The last link of a robot arm: tools bolt to one end, the last joint plugs into the other, and a small circuit board lives inside. Heights are from the tool face.

- Tool face to ISO 9409-1-50-4-M6: rim Ø63 h8, recess Ø31.5 H7, four M6 on Ø50, a Ø6 H7 pin hole
- Joint: a spigot, Ø63.94 and 9 mm long, with its shoulder at 50.5 mm; eight M3 × 10 countersunk screws enter it radially at 45.5 mm, evenly from 22.5° past the pin hole; a Ø3 dowel at radius 29 mm, 102° anticlockwise from the pin hole, seen from the joint, clocks it
- A silicone band, Ø75 outside, 1.5 mm thick and 10 mm wide, covers these screws; a foam ring, pressed from 1.5 to 1 mm, seals under the spigot's tip
- Board: Ø46, on two M2.5 standoffs 36 mm apart
- An M8 × 0.5 panel socket in the side, at 27 mm, opposite the pin hole
- A spindle passes 42 mm from the axis, on the pin hole's side
- Up to 35 N·m in a collision
- Dust and splashes must stay out
- Quantity: 500 a year

The piece is a cup with a thick floor. It is turned from both ends out of 6061-T6 bar, which gives true faces without a casting tool, and anodised 10 µm with the fits masked.

The floor is 16 mm thick over the M6 holes. Their threads are 10 mm deep and the core holes 13, so 3 mm stay closed and no dust gets in past the screws. At 35 N·m, tilting about the rim, the most loaded screw takes about 380 N.

The body is Ø75, which clears the spindle by 4.5 mm. Inside, a Ø52 bore gives the board 3 mm all round. The remaining 11.5 mm wall holds the M8 socket's thread, with a spot face 1 mm deep for its seal.

At the joint end a Ø64 bore, 10 mm deep, takes the spigot. Its lip is Ø72, so the wall is 4 mm and the countersunk heads sink below the surface.

The model, in OpenSCAD:

```openscad
// Tool flange. The tool face lies at z = -107, and z rises toward the joint, so a height over the tool face is z + 107.
// Angles start at the pin hole and run anticlockwise, seen from the joint.

$fn = 96;
eps = 0.01;

FLANGE_FACE = -107;
LEAD_IN = 0.5;
GAP = 0.5;  // between two links that turn
PITCH = [[2.5, 0.45], [6, 1]];
CLEAR = [[3, 3.4]];
BAND_WALL = 1.5;
PILLAR_M = 2.5;

branch = 75;
end = -56;
lip = 10;
spigot = 64;
way = 52;
radial_m = 3;
dowel_angle = 102;
screws = 8;
face = end - GAP;  // the next link's lip bears here
lip_od = branch - 2 * BAND_WALL;

FLANGE_STEP = -96;
FLANGE_RIM = 63;
FLANGE_PCD = 50;
FLANGE_RECESS = 31.5;
FLANGE_FLOOR = -91;
DIAMOND_D = 6;
DIAMOND_L = 7;
PORT_Z = -80;
PORT_FLAT = 36.5;
PORT_ANGLE = 180;
TOOL_POST_Y = 18;

HEAD_SUNK = 0.3;
DRAW = 0.1;  // the countersinks lie this much further from the shoulder than the threads, so the heads wedge the lip's face against it
head = 2.24 * radial_m + 2 * (HEAD_SUNK + DRAW);

FLANGE_LIP = face - lip;
FLANGE_SECTION = [
    [0, FLANGE_FACE + 6],
    [FLANGE_RECESS / 2, FLANGE_FACE + 6],
    [FLANGE_RECESS / 2, FLANGE_FACE + LEAD_IN],
    [FLANGE_RECESS / 2 + LEAD_IN, FLANGE_FACE],
    [FLANGE_RIM / 2 - LEAD_IN, FLANGE_FACE],
    [FLANGE_RIM / 2, FLANGE_FACE + LEAD_IN],
    [FLANGE_RIM / 2, FLANGE_STEP],
    [branch / 2 - 1.5, FLANGE_STEP],
    [branch / 2, FLANGE_STEP + 1.5],
    [branch / 2, FLANGE_LIP],
    [lip_od / 2, FLANGE_LIP],
    [lip_od / 2, face],
    [spigot / 2 + 0.3, face],
    [spigot / 2, face - 0.3],
    [spigot / 2, FLANGE_LIP],
    [way / 2, FLANGE_LIP],
    [way / 2, FLANGE_FLOOR],
    [0, FLANGE_FLOOR]
];

module polar(r, angle, z = 0) {
    rotate([0, 0, angle]) translate([r, 0, z]) children();
}

module circle_of(r, count, z = 0, start = 0) {
    for (k = [0 : count - 1])
        polar(r, start + 360 * k / count, z) children();
}

// Holes go down from the origin.
module drill(d, depth) {
    translate([0, 0, -depth]) cylinder(d = d, h = depth + eps);
}

module tap(d, depth, pitch) {
    drill(d, depth);
    drill(d - pitch, depth + 3 * pitch);  // the core hole goes three pitches further
}

module sink(d, depth, head) {
    drill(d, depth);
    translate([0, 0, 1 - head / 2])
        cylinder(r1 = 1, r2 = head / 2 + eps, h = head / 2 - 1 + eps);
}

module flange_holes() {
    // tool face: bolts and pin
    circle_of(FLANGE_PCD / 2, 4, FLANGE_FACE, 45)
        rotate([180, 0, 0]) tap(6, 10, lookup(6, PITCH));
    polar(FLANGE_PCD / 2, 0, FLANGE_FACE)
        rotate([180, 0, 0]) drill(DIAMOND_D, DIAMOND_L + 1);

    // tool posts
    circle_of(TOOL_POST_Y, 2, FLANGE_FLOOR, 90)
        tap(PILLAR_M, 7, lookup(PILLAR_M, PITCH));

    // port, with its flat
    polar(PORT_FLAT, PORT_ANGLE, PORT_Z) rotate([0, 90, 0]) {
        translate([0, 0, 1]) drill(13, 1);
        tap(8, 13, 0.5);
    }

    // lip: radial screws and dowel
    circle_of(lip_od / 2, screws, face - lip / 2 - DRAW, 180 / screws)
        rotate([0, 90, 0])
            sink(lookup(radial_m, CLEAR), (lip_od - spigot) / 2 + 1, head);
    polar((spigot + way) / 4, dowel_angle, FLANGE_LIP) drill(3, 4);
}

difference() {
    rotate_extrude($fn = 192) polygon(FLANGE_SECTION);
    flange_holes();
}
```
